The first reduction of a servo's gear train needs a wheel that is driven by the motor's pinion and passes the torque to a steel pinion fixed in its middle. The driver has 7 teeth of module 0.3 at 20 degrees, shifted by +0.45, on an axis 8.25 mm away, and pushes with 7 N at up to 20,000 rpm; the steel pinion has 11 teeth of the same module and shift, with a stub 1.0 mm long on which the tooth tips are turned down to 3.7 mm and the roots lie at 2.8 mm. A fixed post stands 7.55 mm from the wheel's axis, and another gear crosses 1.5 mm above the wheel's underside; 50,000 a year, greased.

With 8.25 mm between centres and 7 teeth on the driver, the wheel gets 48 teeth, a ratio of 6.86. They are shifted in by 0.45 to suit the driver. The tips measure 14.73 mm and clear the post by about 0.2 mm.

The width is 1.0 mm, equal to the stub, which leaves 0.5 mm to the gear that crosses above. Tooth bending is about 7 / (1.0 x 0.3 x 0.33) = 70 MPa, easy for brass, so nothing has to be hardened.

The hole is broached to the shape of the pinion's own teeth. It grips the stub on tips and flanks, with 0.015 mm of interference across the tips, so torque passes by form and not by friction alone. A 3.1 mm pilot bore clears the pinion's roots.

The blank is turned from bar, then broached and hobbed.

The model, in build123d:

```python
"""First wheel."""

from math import acos, cos, pi, radians, sin, tan
from typing import NamedTuple
from build123d import *

STAR_PRESS = 0.015


class Teeth(NamedTuple):
    module: float
    count: int
    shift: float
    tip: float
    thinned: float  # its share of the backlash


class Cluster(NamedTuple):
    """A wheel and the pinion whose turned-down teeth are pressed into it."""

    wheel: Teeth
    wheel_face: float
    pinion: Teeth
    pinion_face: float
    spigot_d: float
    spigot_l: float
    pilot_d: float


PRESSURE_ANGLE = 20
GEAR_1 = Cluster(Teeth(0.3, 48, -0.45, 14.73, 0.06), 1.0, Teeth(0.3, 11, 0.45, 4.14, 0.015), 2.25, 3.7, 1.0, 3.1)


def polar(r, angle):
    return r * cos(angle), r * sin(angle)


def teeth(gear, thinner=0.0):
    """An involute outline with a tooth on +X and rounded roots."""
    m, z, alpha = gear.module, gear.count, radians(PRESSURE_ANGLE)
    base, tip = m * z / 2 * cos(alpha), gear.tip / 2
    root = m * (z / 2 - 1.25 + gear.shift)
    foot = root + 0.2 * m

    def half(r):
        at = acos(min(base / r, 1))
        return (pi / 2 + 2 * gear.shift * tan(alpha) - (gear.thinned + thinner) / m) / z + tan(alpha) - alpha - tan(at) + at

    start = max(base, foot)
    radii = [start + (tip - start) * (k / 4) ** 1.5 for k in range(5)]
    with BuildSketch() as plan:
        with BuildLine():
            for middle in (2 * pi * k / z for k in range(z)):
                for side in (-1, 1):
                    Spline([polar(r, middle + side * half(r)) for r in radii])
                    if base > foot:
                        Line(polar(foot, middle + side * half(base)), polar(base, middle + side * half(base)))
                ThreePointArc(polar(tip, middle - half(tip)), polar(tip, middle), polar(tip, middle + half(tip)))
                ThreePointArc(polar(foot, middle + half(foot)), polar(root, middle + pi / z), polar(foot, middle + 2 * pi / z - half(foot)))
        make_face()
    return plan.sketch


def star_hole(gear):
    """The broached hole of a wheel: it grips the stubs of the pinion's teeth on their tops and flanks, and its pilot bore clears their roots."""
    with BuildSketch() as plan:
        add(teeth(gear.pinion._replace(tip=gear.spigot_d - STAR_PRESS), STAR_PRESS / 2))
        Circle(gear.pilot_d / 2)
    return plan.sketch


gear = GEAR_1

with BuildPart() as part:
    with BuildSketch():
        add(teeth(gear.wheel))
        add(star_hole(gear), mode=Mode.SUBTRACT)
    extrude(amount=gear.wheel_face)

result = part.part
```
